- Shell over a spraying drone's flight electronics. It sheds rain and spray; the units inside are sealed themselves.
- Datum: centre of the front crossbeam, 54 mm square. Distances are ahead of it and up or down.
- Chassis roof: M4 nuts at ±57 mm, 32 ahead, about 115 up; the roof rises 3° to the rear.
- Chassis floor: M4 screws at ±34 mm, 82 and 134 ahead, 64 down. They pass up through it into two keels bolted under the crossbeam. The camera and radar bracket hangs from the same screws.
- Shoulder tabs: M4 nuts at ±140 mm, about 32 ahead and 75 up, sloping down outward at 36°.
- Camera: an oval face 97 x 39 mm, 234 ahead, its axis 24 above the shell's underside. It comes in from below.
- Arm sockets and moving latch hooks lie beside the crossbeam, more than 155 mm out. Within the shell's width the hooks swing to about 73 ahead.
- An antenna of 70 g with a 12 mm stud stands on top, 84 ahead.
- Electronics shelf: level, 29 down, 232 mm wide; it narrows to 160 at its front, 166 ahead. The units on it are up to 30 high.
- Tank: its upright front stands 79.5 behind, 5 clear of the hood.
- Flight at 10 m/s, sun, fertiliser. 300 a year.
- The rotors' blades beat at about 42 Hz in empty hover, 59 Hz in laden hover and 87 Hz at full thrust.

A moulding gives one closed skin over this shape. PC-ABS is tough against knocks and takes paint, which keeps sun and chemicals off it. The roof and floor are 2.5 mm thick, and flat facets join them.

The shell is about 350 mm wide and 300 mm long. Below the roof it ends in front of the crossbeam; only the hood runs on over the beam. That frees the arm sockets, and a notch on each side clears the latch hooks.

Eight M4 screws hold it: two in the hood, two in the shoulders and four in the floor. The floor is clamped between chassis and sensor bracket, so the plastic there is only squeezed and the keels carry the camera and radar.

The camera's window is open at the bottom, with 3° of taper. The camera can then drop out with its bracket while the shell stays on.

The antenna has a 12.5 mm hole in the hood. The hood's free rear edge may ring near 66 Hz with it, an estimate to be tested. The blades beat at 66 Hz at 1,980 rpm, between laden hover and full thrust. The true figure may lie to either side, so the test must sweep slowly from empty hover to full thrust, and dwell at the speed where the edge shakes most.

The model, in build123d:

```python
"""Nose. Ahead is -y, and z is the height over the ground; the brief's datum, the front crossbeam's centre, lies at (0, -326.5, 461.6)."""

import math
from functools import cache
from typing import NamedTuple
from build123d import *

Z = Vector(0, 0, 1)
SIDES = (-1, 1)
PITCH = {3: 0.5, 4: 0.7, 5: 0.8, 6: 1, 8: 1.25, 24: 1.5}
TAP_DRILL = {3: 2.5, 4: 3.3, 5: 4.2, 6: 5, 8: 6.8, 24: 22.5}
CLEAR = {3: 3.4, 4: 4.5, 5: 5.5, 6: 6.6, 8: 9}


def tan(a):
    return math.tan(math.radians(a))


def at(place, *point):
    return (place * Pos(*point)).position


def way_out(place, direction):
    """A direction of a place, seen from outside."""
    return at(place, *direction) - place.position


def way_in(place, direction):
    return way_out(place.inverse(), direction)


def facing(point, way):
    """The place at a point whose z axis looks that way: where a screw's head bears."""
    return Location(Plane(Vector(point), z_dir=Vector(way)))


class Bore(NamedTuple):
    """A hole from its mouth along a direction. kind: drill, flat (flat bottom), point (it ends in the drill's point), ream, bore, tap (blind) or thread (tapped through)."""
    mouth: tuple
    along: Vector
    d: float
    depth: float
    kind: str = "drill"
    lead: float = 0  # chamfer at the mouth


def drill(holes):
    for h in holes:
        top = Plane(Vector(h.mouth), z_dir=h.along)
        add(Solid.make_cylinder(h.d / 2, h.depth, top), mode=Mode.SUBTRACT)
        if h.lead:
            add(Solid.make_cone(h.d / 2 + h.lead, h.d / 2, h.lead, top), mode=Mode.SUBTRACT)
        if h.kind == "point":
            add(Solid.make_cone(h.d / 2, 0, 0.3 * h.d, top.offset(h.depth)), mode=Mode.SUBTRACT)
        if h.kind == "tap":
            add(Solid.make_cylinder(TAP_DRILL[h.d] / 2, h.depth + 2 * PITCH[h.d], top), mode=Mode.SUBTRACT)


def outline(points, plane=Plane.XY, radius=0):
    """A sketch through points (x, y) or (x, y, corner radius)."""
    with BuildSketch(plane) as sketch:
        Polygon(*[p[:2] for p in points], align=None)
        for p in points:
            if r := (p[2] if len(p) > 2 else radius):
                fillet(sketch.vertices().sort_by_distance((*p[:2], 0))[0], r)
    return sketch.sketch


def prism(points, plane, start, end, radius=0, mode=Mode.ADD, taper=0):
    extrude(outline(points, plane.offset(start), radius), end - start, dir=plane.z_dir, taper=taper, mode=mode)


FRAME_Z, SLOPE = 493, 5.5  # the side beams rise toward the tail
LEAN = {-1: 9.3, 1: 8.7}  # the fold axes lean back, so the front arms rise and the rear arms fall
STATION = 328  # crossbeams, either way from the middle of the side beams
FRAME = Pos(0, 0, FRAME_Z) * Rot(SLOPE, 0, 0)


def cross(sy):
    return FRAME * Pos(0, sy * STATION, 0) * Rot(-SLOPE - LEAN[sy], 0, 0)


CROSS_SIZE = 54
CROSS_FACE = CROSS_SIZE / 2
KEEL_X = 34
SHEET = 2.28
SHEET_R = 2.5
OUTER_R = SHEET + SHEET_R


class Flange(NamedTuple):
    """One flat of a bent piece: half its outline from y = 0 to its length, holes (x, y, d), slots (x, y, length, width; an upright one is a window), clinch parts (x, y, thread, the side that they stand on), and the bend to the next."""
    half: list
    holes: list = []
    slots: list = []
    nuts: list = []
    bend: float = 0

    @property
    def length(self):
        return self.half[-1][1]


def flats(flanges):
    """The place of each flange's underside."""
    places = [Location()]
    for f in flanges[:-1]:
        centre = OUTER_R if f.bend > 0 else -SHEET_R
        places.append(places[-1] * Pos(0, f.length, centre) * Rot(f.bend, 0, 0) * Pos(0, 0, -centre))
    return places


NOSE_WALL, NOSE_RIM, NOSE_STEP, NOSE_BACK, STEP_Z = 2.5, -400, -392, -252, 520
HOOD_Z, HOOD_SLOPE, CHIN_Z, CHIN_SLOPE = 577, 3, 395, 2
HOOD = Pos(0, NOSE_RIM, HOOD_Z) * Rot(HOOD_SLOPE, 0, 0)
CHIN = Pos(0, NOSE_RIM, CHIN_Z) * Rot(-CHIN_SLOPE, 0, 0)


def on_hood(x, y):
    return x, y, HOOD_Z + (y - NOSE_RIM) * tan(HOOD_SLOPE)


def on_chin(x, y):
    return x, y, CHIN_Z - (y - NOSE_RIM) * tan(CHIN_SLOPE)


NOSE_POINTS = dict(
    brow=on_hood(17, -446), brow_side=on_hood(43, -436), horn=on_hood(120, NOSE_RIM), horn_back=on_hood(124, NOSE_BACK),
    hump=(57, -463, 554), bridge=(28, -528, 489), snout=(20, -549, 467), tip=(48, -555, 447), tip_ridge=(57, -549, 453), tip_side=(68, -543, 447),
    ridge=(82, -501, 523), ridge_top=(108, -432, 565), valley=(118, -425, 537), cheek=(125, -500, 447), cheek_side=(174, -425, 478),
    notch=(127, NOSE_RIM, 549), shoulder=(176, NOSE_RIM, 513), flank=(176, NOSE_RIM, 478), jaw=on_chin(174, NOSE_RIM),
    notch_back=(131, NOSE_BACK, 552), shoulder_back=(180, NOSE_BACK, 516), flank_back=(180, NOSE_BACK, 478), jaw_back=on_chin(178, NOSE_BACK),
    jaw_front=on_chin(166, -415), chin_side=on_chin(126, -458), chin=on_chin(103, -482))
NOSE_PANELS = ["brow brow_side horn horn_back", "bridge brow", "snout bridge", "tip snout", "chin tip", "jaw_back jaw jaw_front chin_side chin", "horn_back notch_back shoulder_back flank_back jaw_back"]  # across the centre line
NOSE_FACETS = ["brow hump brow_side", "brow bridge hump", "brow_side ridge_top horn", "brow_side hump ridge_top", "hump ridge ridge_top", "hump bridge ridge", "bridge tip_ridge ridge", "bridge snout tip_ridge",
               "snout tip tip_ridge", "ridge_top ridge valley", "ridge tip_side valley", "ridge tip_ridge tip_side", "tip_ridge tip tip_side", "horn valley notch", "horn ridge_top valley", "notch valley shoulder",
               "valley cheek_side shoulder", "valley cheek cheek_side", "valley tip_side cheek", "shoulder cheek_side flank", "cheek_side jaw flank", "cheek_side jaw_front jaw", "cheek_side cheek jaw_front",
               "tip_side jaw_front cheek", "tip_side chin_side jaw_front", "tip chin_side tip_side", "tip chin chin_side", "horn notch notch_back", "horn notch_back horn_back", "notch shoulder shoulder_back",
               "notch shoulder_back notch_back", "shoulder flank flank_back shoulder_back", "flank jaw jaw_back", "flank jaw_back flank_back"]
CAMERA_W, CAMERA_H, CAMERA_Y, CAMERA_Z = 97, 39, (-160, -106), 24  # from the chin's plane
ANTENNA_Y, HOOD_SCREWS = -10, [(s * 57, 42) for s in SIDES]
CHIN_SCREWS = [(s * KEEL_X, y) for y in (-8, -60) for s in SIDES]
SHOULDER_X, TAB_EYE = 140, 9  # a screw in each shoulder: from the centre line, and from its tab's bend


def faceted(point):
    """The nose as a solid of flat facets; point(name, side) gives its corners."""
    loops = [[point(n, 1) for n in panel.split()] + [point(n, -1) for n in reversed(panel.split())] for panel in NOSE_PANELS]
    loops += [[point(n, s) for n in facet.split()] for facet in NOSE_FACETS for s in SIDES]
    return Solid(Shell([Face(Wire.make_polygon(loop)) for loop in loops])).fix()


def nose_point(name, side, inside):
    """A corner of the nose's outside, or of its room: the same facets drawn in by one wall."""
    (x, y, z), middle, reach = NOSE_POINTS[name], (0, NOSE_BACK, 486), (150, 240, 100)
    return Vector(*(m + (v - m) * (1 - inside * NOSE_WALL / r) for v, m, r in zip((side * x, y, z), middle, reach)))


@cache
def nose_body(inside):
    with BuildPart() as body:
        add(faceted(lambda name, side: nose_point(name, side, inside)))
        if inside:
            split(bisect_by=Plane(HOOD * Pos(0, 0, -NOSE_WALL)), keep=Keep.BOTTOM)
            split(bisect_by=Plane(CHIN * Pos(0, 0, NOSE_WALL)))
    return body.part


def nose_window():
    """Opening for the camera, open toward the chin."""
    half, top = CAMERA_W / 2 + 0.5, CAMERA_Z + CAMERA_H / 2 + 0.5
    with BuildPart() as opening:
        prism([(-half, -20), (half, -20), (half, top, CAMERA_H / 2), (-half, top, CAMERA_H / 2)], Plane(CHIN * Rot(90, 0, 0)), -CAMERA_Y[1] - 4, 200, taper=-3)
    return opening.part


def nose_relief():
    """Room for the front crossbeam, the arm sockets and the latches' hooks."""
    with BuildPart() as relief:
        prism([(NOSE_STEP, 300), (0, 300), (0, STEP_Z + 12), (NOSE_STEP, STEP_Z - 2)], Plane.YZ, -300, 300)
        for s in SIDES:
            prism([(NOSE_STEP + 1, 436), (NOSE_STEP + 1, 508), (NOSE_STEP - 13, 505), (NOSE_STEP - 13, 439)], Plane.YZ, s * 155, s * 300)
    return relief.part


BULKHEAD = cross(-1) * Pos(0, -CROSS_FACE, 0) * Rot(90, 0, 0)  # the crossbeam's front face: y up, z forward


def shoulder_corner(side):
    """Where the inside of a shoulder meets the back of the chassis' wall: x along that edge, y up the wall, z forward."""
    a, b, c = (at(BULKHEAD.inverse(), *nose_point(name, side, True)) for name in ("notch", "notch_back", "shoulder"))
    start, end = (p - (b - a) * (p.Z / (b - a).Z) for p in (a, c))
    edge = (end - start) * side
    return BULKHEAD * Location(Plane(start + edge * ((side * SHOULDER_X - start.X) / edge.X), x_dir=edge, z_dir=Z))


def shoulder_slope():
    along = way_in(shoulder_corner(1), nose_point("notch", 1, True) - nose_point("notch_back", 1, True))
    return math.degrees(math.atan2(along.Z, along.Y))


TAB_W, TAB_L, TAB_BEND = 16, 50, shoulder_slope()
SHOULDER_TAB = [Flange([(TAB_W / 2, 0), (TAB_W / 2, TAB_L)], holes=[(0, TAB_W / 2, CLEAR[4])], bend=TAB_BEND), Flange([(TAB_W / 2, 0), (TAB_W / 2, 2 * TAB_EYE)], nuts=[(0, TAB_EYE, 4, 1)])]
TAB_PLACES = [shoulder_corner(s) * Pos(0, SHEET / tan(TAB_BEND) - OUTER_R * tan(TAB_BEND / 2) - TAB_L, SHEET) for s in SIDES]
SHOULDER_SCREWS = [p * flats(SHOULDER_TAB)[1] * facing((0, TAB_EYE, -NOSE_WALL), -Z) for p in TAB_PLACES]
NOSE_HOLES = [*(Bore(tuple(at(HOOD, x, y, 0)), way_out(HOOD, -Z), d, NOSE_WALL + 1) for x, y, d in [(0, ANTENNA_Y, 12.5), *((*p, CLEAR[4]) for p in HOOD_SCREWS)]),
              *(Bore(tuple(at(CHIN, x, y, 0)), way_out(CHIN, Z), CLEAR[4], NOSE_WALL + 1) for x, y in CHIN_SCREWS),
              *(Bore(tuple(at(p, 0, 0, 0.5)), way_out(p, -Z), CLEAR[4], NOSE_WALL + 1) for p in SHOULDER_SCREWS)]


def nose_shell():
    with BuildPart() as nose:
        add(nose_body(False))
        for cut in (nose_body(True), nose_window(), nose_relief()):
            add(cut, mode=Mode.SUBTRACT)
    return nose.part


with BuildPart() as nose:
    add(nose_shell())
    drill(NOSE_HOLES)

result = nose.part
```
